Two battery sockets of a drone stand on this plate, between the frame's side beams. Datum: plate centre on the beams' tops; x across, y along, in mm.

- Beams: tops from |x| 139 to 169, 60 deep, with M3 threads at |x| 146 and 162, y -76, 0 and 76.
- Sockets: centred on (0, ±67). Terminal blocks of 40 x 20 hang through the plate. M4 threads at x ±32.
- Batteries: slide down past the plate's long edges, their near faces at |y| 92, with 0.4 of play.
- Each socket must slide 1 in every direction to follow its battery. Its screws are tight on flanged bushes 6 in diameter.
- Plugging in a battery pushes a socket down with 60 N. The battery's latch has only 0.8 to spare, so the plate must sink well under that.
- 300 a year; damp and dust.

Stiffness decides this part. Half of a flat 2 mm sheet, even clamped to the beams 278 mm apart, would sink about 1.6 mm under 60 N, twice what the latch allows. I bend both long edges down 25 mm, between the beams. The strip outside a socket's opening, with its lip, has about 4,400 mm⁴. By itself that sinks less than 0.1 mm; with the flat ends I expect 0.2 mm, to be tested.

The plate is laser-cut 5052 sheet, which bends well, and measures 338 x 180 mm once bent. The lips are 270 mm long and clear the beams by 4 mm at each end. Their outer faces clear the batteries by 2 mm, or 1.6 mm when the play is used up. Slots 3 mm wide end each bend, so the sheet doesn't tear there.

The bush holes are 8 mm for 6 mm bushes, which gives the 1 mm of float all round. The openings for the terminals are 43 x 23 mm, so the blocks never reach the edge first.

The part in CadQuery (millimetres):

```python
"""Bay plate."""

import math

import cadquery as cq

CLEAR = {3: 3.4, 4: 4.5, 5: 5.5, 6: 6.6}
BOTH = (1, -1)
CORNERS = ((1, -1), (1, 1), (-1, 1), (-1, -1))
BEAM_W = 30
BEAM_X = 154
BEAM_IN, BEAM_OUT = BEAM_X - BEAM_W / 2, BEAM_X + BEAM_W / 2
SHEET = 2
LIP_HALF, LIP_ROOT = BEAM_IN - 4, 2 * SHEET  # edges that are bent down between the side beams: half their length, and the outer radius
BAY_Y = 23
SOCKET_OFFSET, SOCKET_SCREW_X, SOCKET_BLOCK = 67, 32, (40, 20, 46)
SOCKET_FLOAT = 1
BUSH_D = 6
PLATE_L, PLATE_LIP, PLATE_RELIEF = 180, 25, 3  # the lips carry the sockets
PLATE_SCREWS = [(x, BAY_Y + y) for x in (146, 162) for y in (-76, 0, 76)]


def bent_lip(edge, out, depth):
    """The edge of a sheet that lies on z = 0, bent down; its outer face is at y = edge and looks toward out."""
    root = edge - out * LIP_ROOT
    inner = edge - out * SHEET
    bottom = SHEET - depth
    diag = math.sqrt(0.5)
    return (
        cq.Workplane("YZ")
        .moveTo(root, SHEET)
        .threePointArc((root + out * LIP_ROOT * diag, -SHEET + LIP_ROOT * diag), (edge, -SHEET))
        .lineTo(edge, bottom - SHEET + LIP_ROOT - SHEET - SHEET)
        .lineTo(inner, bottom - SHEET + LIP_ROOT - SHEET - SHEET)
        .lineTo(inner, -SHEET)
        .threePointArc((root + out * SHEET * diag, -SHEET + SHEET * diag), (root, 0))
        .close()
        .extrude(LIP_HALF, both=True)
    ).translate((0, 0, 0)) if False else (
        cq.Workplane("YZ")
        .moveTo(root, SHEET)
        .threePointArc((root + out * LIP_ROOT * diag, -SHEET + LIP_ROOT * diag), (edge, -SHEET))
        .lineTo(edge, -SHEET - (depth - LIP_ROOT))
        .lineTo(inner, -SHEET - (depth - LIP_ROOT))
        .lineTo(inner, -SHEET)
        .threePointArc((root + out * SHEET * diag, -SHEET + SHEET * diag), (root, 0))
        .close()
        .extrude(LIP_HALF, both=True)
    )


def bay_plate_sheet():
    socket_openings = (
        cq.Workplane("XY")
        .pushPoints([(0, end * SOCKET_OFFSET) for end in BOTH])
        .box(*(size + 2 * SOCKET_FLOAT + 1 for size in SOCKET_BLOCK[:2]), SHEET, centered=(True, True, False))
        .edges("|Z")
        .fillet(1)
    )
    return (
        cq.Workplane("XY")
        .box(2 * BEAM_OUT, PLATE_L, SHEET, centered=(True, True, False))
        .edges("|Z")
        .fillet(3)
        .pushPoints([(0, end * PLATE_L / 2) for end in BOTH])
        .rect(2 * LIP_HALF, 2 * LIP_ROOT)
        .cutBlind(SHEET)
        .pushPoints([(x * (LIP_HALF + PLATE_RELIEF / 2), y * PLATE_L / 2) for x, y in CORNERS])
        .slot2D(2 * LIP_ROOT + SHEET + PLATE_RELIEF, PLATE_RELIEF, 90)
        .cutBlind(SHEET)
        .pushPoints([(side * x, y - BAY_Y) for x, y in PLATE_SCREWS for side in BOTH])
        .circle(CLEAR[3] / 2)
        .cutBlind(SHEET)
        .pushPoints([(x * SOCKET_SCREW_X, y * SOCKET_OFFSET) for x, y in CORNERS])
        .circle(BUSH_D / 2 + SOCKET_FLOAT)
        .cutBlind(SHEET)
        .cut(socket_openings)
    )


plate = bay_plate_sheet()
for end in BOTH:
    plate = plate.union(bent_lip(end * PLATE_L / 2, end, PLATE_LIP))

result = plate
```
